The side of a robot's fork carriage, 144 deep, has screw heads that stand up to 7.6 off its plate, and these should be closed off from hands and loose film. They sit 83 and 107 back from its front edge, in pairs at heights of 69, 159, 249 and 339; the wall of the robot's leg shields the lowest pair. From the carriage's front edge and the floor, a square bar along that edge offers M4 threads 10 back at heights of 171 and 341, and the end of the top beam one at 69 back and 377.5 high; all lie in one plane, 22 outside the plate. The top beam ends at a height of 385 and 88 back; the plate's upper edge, on which it lies, is at 370. Below 147 the guide blocks must stay free, and a fixed wall passes 23 outside the plane. Both sides are covered, so 800 go out a year.

All three fixing points lie in one plane, and the screw heads stay 14 mm behind it, so a flat sheet covers them from the side. Alone it would leave the 22 mm gap behind it open at the rear, below, and on top behind the beam, where fingers and film get in. A flange on each of these three edges therefore reaches 20 mm in, and ends 2 short of the plate. Behind the beam the upper edge drops to 370, level with the plate's, as a flange at 385 would leave a slot 13.5 mm high over the plate. The lower edge lies at 150, where its flange passes 1.5 under the washers at 159; an edge at 156 would leave 3 mm of them bare.

It is 144 deep, flush with the carriage, and 235 high: from 150, which keeps 3 clear of the guide blocks' zone, to the top beam's upper face at 385. The leg's top is level with the lower edge, so the cover goes in 2 high over it, and is lowered beside it before it is pushed home. Sheet of 1.5 mm DC01 is stiff enough at this size, although its lower rear corner has no screw. With a button head it stays well inside the 23 mm to the passing wall.

The holes are 4.5 for M4, which takes up the welded carriage's tolerance. The two corners at the top beam have a radius of 2, and a slit 2 wide behind them lets the upper flange be bent. The part is laser-cut, bent and powder-coated. With its flanges it can't be turned over to fit the other side, so 400 of each hand are made a year; the model is the right-hand one, and the left is its mirror image.

The part in build123d (millimetres):

```python
"""Right side cover; the left is its mirror image. The carriage's front edge is y = 556, the floor z = 0, and the sheet's middle plane x = 0.
The flanges reach toward -x, where the carriage's plate lies."""

from build123d import *

CARRIAGE_Y0 = 556
CARRIAGE_Y1 = 700
CARRIAGE_Z1 = 370
TOP_T, TOP_Y1 = 15, 644
SIDE_COVER_Z0, SIDE_COVER_FLANGE, SIDE_COVER_SLIT = 150, 20, 2  # the slit parts the upper flange from the sheet beside the top beam
SIDE_COVER_T, SIDE_COVER_SCREWS = 1.5, [(566, 171), (566, 341), (625, CARRIAGE_Z1 + TOP_T / 2)]
CLEAR = {3: 3.4, 4: 4.5, 5: 5.5, 6: 6.6, 8: 9}


def field(a0, a1, b0, b1, r=0, mode=Mode.ADD):
    """A rectangle between its edges, in the open sketch."""
    with Locations(((a0 + a1) / 2, (b0 + b1) / 2)):
        if r:
            RectangleRounded(abs(a1 - a0), abs(b1 - b0), r, mode=mode)
        else:
            Rectangle(abs(a1 - a0), abs(b1 - b0), mode=mode)


def outline(*points, mode=Mode.ADD):
    """A polygon through its corners, in the open sketch."""
    area = sum(p[0] * q[1] - q[0] * p[1] for p, q in zip(points, points[1:] + points[:1]))
    Polygon(*(points if area > 0 else points[::-1]), align=None, mode=mode)


def holes(d, points):
    with Locations(*points):
        Circle(d / 2, mode=Mode.SUBTRACT)


def bent(plane, t, r, *points):
    """The section of a sheet t thick whose middle runs through the points, with bends of inner radius r."""
    p = [Vector(*q) for q in points]
    ways = [(b - a).normalized() for a, b in zip(p, p[1:])]
    normals = [Vector(-w.Y, w.X) for w in ways]
    mitres = [normals[0], *[(a + b) / (1 + a.dot(b)) for a, b in zip(normals, normals[1:])], normals[-1]]
    left, right = [[q + m * (s * t / 2) for q, m in zip(p, mitres)] for s in (1, -1)]
    with BuildSketch(plane) as section:
        outline(*[(q.X, q.Y) for q in right + left[::-1]])
        for k, (a, b) in enumerate(zip(ways, ways[1:]), 1):
            inner, outer = (left, right) if a.cross(b).Z > 0 else (right, left)
            fillet(section.vertices().sort_by_distance(inner[k])[0], r)
            fillet(section.vertices().sort_by_distance(outer[k])[0], r + t)
    return section.sketch


t, m, lap = SIDE_COVER_T, SIDE_COVER_T / 2, 10  # the bent sections overlap the flat sheet by lap
tip, rear, low, top = -m - SIDE_COVER_FLANGE, CARRIAGE_Y1 - m, SIDE_COVER_Z0 + m, CARRIAGE_Z1 - m


with BuildPart() as cover:
    with BuildSketch(Plane.YZ) as face:
        field(CARRIAGE_Y0, TOP_Y1, SIDE_COVER_Z0 + 2 * t, CARRIAGE_Z1 + TOP_T)
        fillet(face.vertices().group_by(Axis.Y)[-1], 2)
        holes(CLEAR[4], SIDE_COVER_SCREWS)
    extrude(amount=m, both=True)
    # the rear flange, the lower one, and the upper one behind the top beam; their corners are left open for bending
    extrude(bent(Plane.XY.offset(SIDE_COVER_Z0 + 2 * t), t, t, (0, TOP_Y1 - lap), (0, rear), (tip, rear)), amount=CARRIAGE_Z1 - SIDE_COVER_Z0 - 4 * t)
    extrude(bent(Plane.XZ.offset(2 * t - CARRIAGE_Y1), t, t, (0, SIDE_COVER_Z0 + lap), (0, low), (tip, low)), amount=CARRIAGE_Y1 - CARRIAGE_Y0 - 2 * t)
    extrude(bent(Plane.XZ.offset(2 * t - CARRIAGE_Y1), t, t, (0, CARRIAGE_Z1 - lap), (0, top), (tip, top)), amount=CARRIAGE_Y1 - TOP_Y1 - SIDE_COVER_SLIT - 2 * t)

result = cover.part
```
